The driven axle of a push-along toy with a flywheel motor. It turns with both wheels and with one gear. Distances in mm from the toy's centre plane.

- Bearings: 3.2 mm plastic slots ending at ±24.6, and the gearbox's 3.15 mm holes at -8.4 to -5.7 and 7 to 8.4.
- The gear lies between -5.5 and 6.8. It goes on first, from the right, and must stop at its place. The axle then enters the gearbox endwise.
- A plastic hub goes on each end last. It has material for a bore from 25.2 to 50.
- Bores of gear and hubs will be made to suit the axle.
- Loads: 15 N up at each tyre, at ±46; 230 N mm between wheels and gear; a 90 N pull on a wheel.
- 100,000 a year, at low cost.

One rod must pass through the gearbox and still grip three plastic parts, so the order of diameters matters most. I cut it from 3 mm cold-heading steel wire, about 88.5 mm long, and form the seats without turning; thinning the ends stretches it to 92 mm.

The gear's seat is upset to 3.3 mm, from -5.2 to 0.3. The gear needs a stepped bore: 3.22 mm for 6.05 mm from its face at -5.5, then 3.05 mm. It slides freely along the axle, then presses on the seat with 0.08 mm of interference, and its step stops at the seat's shoulder. The ends are reduced to 2.6 mm over the last 9 mm, so their knurls pass gear and bearings without scraping them. Each has 8.5 mm of knurl for its hub, and a chamfered tip.

Bending at the housing is 15 N x (46 - 24.6) = 321 N mm. Over 2.65 mm³ that is 121 MPa, which mild steel wire carries. The 2.6 mm section sees only 15 x 9 / 1.73 = 78 MPa.

CAD program (FreeCAD, mm):

```python
"""Rear axle. Its thin knurled ends pass clear through the gear and the gearbox's bearings."""

import FreeCAD as App
import Part
from FreeCAD import Vector

GRIP = 9
AXLE_D = 3
AXLE_HALF = 46
END_D = 2.6
GEAR_X = -5.5
GEAR_SEAT_D = 3.3
GEAR_HUB = (GEAR_X, GEAR_X + 5.8)
AXLE_END = [(END_D - 0.6, AXLE_HALF), (END_D, AXLE_HALF - 0.3), (END_D, AXLE_HALF - GRIP), (AXLE_D, AXLE_HALF - GRIP - 0.5)]
GEAR_SEAT = [(AXLE_D, GEAR_HUB[1] + 0.3), (GEAR_SEAT_D, GEAR_HUB[1]), (GEAR_SEAT_D, GEAR_HUB[0] + 0.3), (AXLE_D, GEAR_HUB[0])]


def rod_section(end, middle=()):
    """The section (r, z) of a rod with two like ends."""
    corners = [(0, end[0][1]), *end, *middle, *[(d, -z) for d, z in end[::-1]], (0, -end[0][1])]
    return [Vector(d / 2, 0, z) for d, z in corners]


# the axle is knurled under the gear and the hubs, and drawn smooth
section = rod_section(AXLE_END, GEAR_SEAT)
face = Part.Face(Part.makePolygon(section + section[:1]))
result = face.revolve(Vector(0, 0, 0), Vector(0, 0, 1), 360)
Part.show(result)
```
